Design the main fin block of a server heat sink that gives off most of 140 W to a level air stream of about 8 l/s, entering at 35 °C. Datum: centre of the base's underside, x along the airflow, z up, mm.

- The block is soldered to the base's top at z = 3.5. The base ends at x = 46.
- Three 6 mm heat pipes cross it along y at (x, z) = (12.5, 36.5), (21.5, 47) and (26.5, 29). They slide in from the sides and are soldered in the same oven pass.
- Other fin blocks adjoin at y = ±26.25.
- The fan's outlet face is at x = -16, with rivet heads reaching x = -13.
- A flat label joins the fan's top to the block's top, both at z = 63.7. It covers x = -20 to 36 and y = ±24.25.

Air must not escape through the top. We build 50,000 a year.

Thirty fins at 1.75 mm pitch fill the 52.5 mm between the neighbours. They are 0.4 mm aluminium 1050, which conducts well and stamps easily. Each is 56 mm long, from x = -10.5, 2.5 mm behind the rivet heads, to x = 45.5, just inside the base's edge. Together they have about 0.2 m² of surface.

Flanges at top and bottom reach the next fin. They set the 1.35 mm gap, close the channels and give the base a face to solder to. Two lock tabs in each flange hold the stack together before soldering, by ears that the die folds over the next fin; the model leaves these ears out. The label covers the 0.6 mm reliefs beside the top tabs, except in the outermost channel on each side. About 7 mm² stays open there, 0.3% of the channels' 2400 mm².

The pipe holes are 6.2 mm, which leaves 0.1 mm for solder. A 2.2 mm slot above each holds the paste. That slot would cut through a drawn collar, so the holes are plain. A progressive die makes the fins, and nickel plating lets the solder wet them. The outlet edge has two small nicks and a rounded top corner.

The model, in CadQuery:

```python
"""Centre fins. A fin is drawn flat: x is the brief's x, y is its z (up), and z runs from its y = 26.25 towards -y."""

import cadquery as cq

BASE_T = 3.5
SOLDER_GAP = 0.1  # round a pipe in the fins
PIPE_D = 6
FLAT_PITCH = 8.2
FRONT_PIPE = (-1, 12.5, 36.5, 12.5, -FLAT_PITCH)
HIGH_PIPE = (1, 21.5, 47, 19.5, FLAT_PITCH)
REAR_PIPE = (1, 26.5, 29, HIGH_PIPE[3] + FLAT_PITCH, 0)
FIN_T, FIN_PITCH, FIN_R = 0.4, 1.75, 2.5
CENTRE_FINS = 30
CENTRE_FRONT, CENTRE_REAR, CENTRE_NICKS = -10.5, 45.5, ((12, 0.6), (56, 0.6))  # notches in the outlet edge: height, depth
SIDE_LOCKS = (13, 24)
LOCK_W = 4
LOCK_GAP = 0.6
CENTRE_LOCKS = (-4, SIDE_LOCKS[1])  # under the label and in the foot
KEY_W, KEY_H = 2.2, 6.5  # solder slot over each pipe
FAN = 60
FAN_GAP = 0.2
FAN_Z = BASE_T + FAN_GAP + FAN / 2
TOP = FAN_Z + FAN / 2  # of the fan and the fins


def rounded(corners):
    """A fin plate from corners (x, y) or (x, y, radius)."""
    plate = cq.Workplane("XY").polyline([c[:2] for c in corners]).close().extrude(FIN_T)
    for x, y, *radius in corners:
        if radius:
            plate = plate.edges(cq.selectors.NearestToPointSelector((x, y, FIN_T / 2))).fillet(radius[0])
    return plate


def nicked(x, nicks):
    """Corners of the small notches in an upright edge."""
    return [corner for z, depth in nicks for corner in ((x, z - 1), (x - depth, z, 0.5), (x, z + 1))]


def flanges(start, end, z, locks=()):
    """The lengths of a level edge that are flanged: its locks and what lies between them."""
    ends = [start, *(x + (side * LOCK_W + way * LOCK_GAP) / 2 for x in locks for side in (-1, 1) for way in (-1, 1)), end]
    return [(a, b, z) for a, b in zip(ends[::2], ends[1::2])]


def centre_fin():
    """Outline, flanged edges and the pipes that the fin is threaded on."""
    outline = [(CENTRE_FRONT, BASE_T), (CENTRE_REAR, BASE_T), *nicked(CENTRE_REAR, CENTRE_NICKS), (CENTRE_REAR, TOP, FIN_R), (CENTRE_FRONT, TOP)]
    edges = flanges(CENTRE_FRONT, CENTRE_REAR, BASE_T, CENTRE_LOCKS) + flanges(CENTRE_FRONT, CENTRE_REAR - FIN_R, TOP, CENTRE_LOCKS)
    return outline, edges, [FRONT_PIPE, HIGH_PIPE, REAR_PIPE]


CENTRE_FIN = centre_fin()


def make_pipe_hole():
    """A keyhole: the slot takes the solder paste. The pipe is soldered to its edge, as the fin die raises no collar that a slot cuts through."""
    slot = cq.Workplane("XY").center(0, KEY_H / 2).slot2D(KEY_H, KEY_W, 90).extrude(FIN_T)
    hole = cq.Workplane("XY").circle(PIPE_D / 2 + SOLDER_GAP).extrude(FIN_T).union(slot)
    return hole.edges("|Z").edges(">>Y[-2]").fillet(FIN_T)  # where the slot meets the circle


def make_fin_stack(outline, edges, pipes, count):
    """Zipper fins, stacked along z; the flanges reach the next fin."""
    hole = make_pipe_hole()
    fin = rounded(outline)
    for pipe in pipes:
        fin = fin.cut(hole.translate((*pipe[1:3], 0)))
    for x0, x1, z in edges:
        flange = cq.Workplane("XY").box(x1 - x0, FIN_T, FIN_PITCH, centered=False)
        fin = fin.union(flange.translate((x0, min(z, TOP - FIN_T), 0)))
    first, *others = [fin.val().moved(cq.Location((0, 0, k * FIN_PITCH))) for k in range(count)]
    return cq.Workplane(obj=first.fuse(*others).clean())


result = make_fin_stack(*CENTRE_FIN, CENTRE_FINS)
```
